- Closes the front of a slim spool valve, stops the spool and leads pilot air to its end.
- Datum: x from the valve's middle, z from its sole, y rearward; the valve body's front face is at y 26.
- Body: 10.3 wide, 23.5 high. Bore 8.2 mm at z 10.5, with its first seal's groove starting at y 29. Air duct at x −3.8 to 0.6, z 17.2 to 21. Screw holes for 1.6 mm tapping screws at x/z −3.15/3 and 3.15/18.3.
- Spool: 6.15 mm across; its front end must stop at y 25.
- Base: M2 insert at y 12, for a 25 mm screw with a 4.5 mm washer. A ledge limits the front to y 8.6.
- Neighbouring valves: 10.6 mm pitch.
- Load: pilot air on 77 mm², 54 N at 7 bar, 162 N at the 21 bar proof.
- −5 to 50 °C.
- 140,000 a year.

The cap must seal, locate and stop the spool within 10.3 mm of width, so all three jobs sit on its rear face. A spigot of 8.14 mm enters the 8.2 mm bore as far as y 29: it centres the cap and shuts the first seal into its groove. Inside it, a 6.5 mm chamber ends at y 25, where its floor stops the spool. A slot through the top of the spigot lets in air from the duct. A 0.8 mm recess round it holds a gasket.

Pressure is carried by a rear flange 3 mm thick, 2.2 mm behind the gasket and 2 mm at the chamber's floor. Ahead of it the block is cored from the sides to a 1.6 mm middle web, and from the front into ribs. Solid PA6-GF30 of this size would sink and shift the stop.

Two notches in the front let the screws and driver reach the flange. They leave only about 0.4 mm beside the hole for the M2 screw, a weak spot to watch in moulding.

Injection moulding gives all this without machining.

The model, in FreeCAD:

```python
"""Valve cap."""

import math

import FreeCAD as App
import Part
from FreeCAD import Vector

DRAFT = 0.5
VALVE_WEB = 0.8
GATE_SINK = 0.5  # room for a gate's scar where it faces another piece
VALVE_W = 10.3
VALVE_H = 23.5
CAP_Y = 9
BODY_Y = 26
MOUNT_YS, MOUNT_SEAT = (12, 70), 21.2
PORT_PITCH = 6.5
PORT_YS = dict(zip((5, 4, 1, 2, 3), (33 + PORT_PITCH * k for k in range(5))))
SEAL_YS, SEAL_GROOVE = [PORT_YS[5] + PORT_PITCH * (k - 0.5) for k in range(6)], 1.5  # rings fixed in the bore, squeezed 15%
BORE = 8.2
BORE_Z = 10.5
BORE_END = 67
END_BORE = 6.5
STROKE = 3
SPOOL_L = 39
SPOOL_Y = BORE_END - STROKE - SPOOL_L / 2
CAP_SCREWS, CAP_SEAT = [(-3.15, 3), (3.15, 18.3)], 23
CAP_GATE_Y = 18


def point(axis, w, u, v):
    """The point at w along the axis; outlines across an axis are given in the other two coordinates."""
    return {"X": Vector(w, u, v), "Y": Vector(u, w, v), "Z": Vector(u, v, w)}[axis]


def outline(axis, w, u0, u1, v0, v1, r=0):
    """A rectangle across the axis at w, with its corners rounded by r."""
    if not r:
        corners = [(u0, v0), (u1, v0), (u1, v1), (u0, v1), (u0, v0)]
        return Part.makePolygon([point(axis, w, u, v) for u, v in corners])
    k = r * (1 - math.sqrt(0.5))
    p = [point(axis, w, u, v) for u, v in (
        (u0 + r, v0), (u1 - r, v0), (u1 - k, v0 + k),
        (u1, v0 + r), (u1, v1 - r), (u1 - k, v1 - k),
        (u1 - r, v1), (u0 + r, v1), (u0 + k, v1 - k),
        (u0, v1 - r), (u0, v0 + r), (u0 + k, v0 + k),
    )]
    edges = []
    for i in range(0, 12, 3):
        edges.append(Part.LineSegment(p[i], p[i + 1]).toShape())
        edges.append(Part.Arc(p[i + 1], p[i + 2], p[(i + 3) % 12]).toShape())
    return Part.Wire(edges)


def rect(axis, a, b, u0, u1, v0, v1, draft=DRAFT, r=0):
    """A rectangular pocket with its mouth at a and its floor at b, narrowing by the draft."""
    u0, u1 = sorted((u0, u1))
    mouth = outline(axis, a, u0, u1, v0, v1, r)
    if not draft:
        return Part.Face(mouth).extrude(point(axis, b - a, 0, 0))
    i = abs(b - a) * math.tan(math.radians(draft))
    floor = outline(axis, b, u0 + i, u1 - i, v0 + i, v1 - i, r - i if r else 0)
    return Part.makeLoft([mouth, floor], True, True)


def disc(axis, a, b, d, u, v):
    """A round pocket with its mouth at a and its floor at b, narrowing by the draft."""
    depth = abs(b - a)
    floor_r = d / 2 - depth * math.tan(math.radians(DRAFT))
    return Part.makeCone(d / 2, floor_r, depth, point(axis, a, u, v), point(axis, b - a, 0, 0))


cap = Part.makeBox(VALVE_W, BODY_Y - CAP_Y, VALVE_H, Vector(-VALVE_W / 2, CAP_Y, 0))
cap = cap.makeChamfer(0.25, [e for e in cap.Edges if e.CenterOfMass.z > VALVE_H - 0.01])
cap = cap.cut(rect("Y", BODY_Y, BODY_Y - VALVE_WEB, -5.2, 5.2, 5.3, 22, draft=0))

# this spigot locates the cap and shuts the first ring in
spigot_y = BODY_Y - VALVE_WEB
spigot_l = SEAL_YS[0] - SEAL_GROOVE / 2 - spigot_y
spigot = Part.makeCylinder((BORE - 0.06) / 2, spigot_l, Vector(0, spigot_y, BORE_Z), Vector(0, 1, 0))
cap = cap.fuse(spigot).removeSplitter()

# mount hole
cores = [disc("Z", VALVE_H, MOUNT_SEAT, 4.7, 0, MOUNT_YS[0])]
for face in (0, MOUNT_SEAT):
    cores.append(disc("Z", face, MOUNT_SEAT / 2, 2.4, 0, MOUNT_YS[0]))

# for the gate scar of the valve on the left
cores.append(rect("X", -VALVE_W / 2, GATE_SINK - VALVE_W / 2, CAP_GATE_Y - 2.6, CAP_GATE_Y + 2.6, 0, 2.2, draft=0))

# keyhole from the duct down to the bore
stop_y = SPOOL_Y - SPOOL_L / 2  # its floor stops the spool
cores.append(Part.makeCylinder(END_BORE / 2, SEAL_YS[0] - stop_y, Vector(0, stop_y, BORE_Z), Vector(0, 1, 0)))
cores.append(rect("Y", SEAL_YS[0], stop_y, -0.8, 0.4, BORE_Z, 19.5, draft=0, r=0.5))

for x, z in CAP_SCREWS:
    cores.append(disc("Y", BODY_Y, CAP_SEAT - 0.5, 1.9, x, z))

rows = [2 + 2.85 * k for k in range(7)]
for s, slots, notch in ((-1, rows[2:], rows[:2]), (1, rows[:-2], rows[-2:])):  # screw and driver pass through the notch
    cores.append(rect("X", s * VALVE_W / 2, s * 0.8, 14.6, CAP_SEAT, 1, VALVE_H - 2, r=0.4))
    for z in rows:
        cores.append(rect("Y", CAP_Y, CAP_Y + 1, s * 0.6, s * 4.2, z - 0.95, z + 0.95, draft=0))
    for z in slots:
        cores.append(rect("Y", CAP_Y + 1, 15, s * 2, s * 4.2, z - 0.95, z + 0.95))
    cores.append(rect("Y", CAP_Y, 15, s * 1.55, s * 6, notch[0] - 0.95, notch[1] + 0.95))

for core in cores:
    cap = cap.cut(core)

result = cap.removeSplitter()
Part.show(result)
```
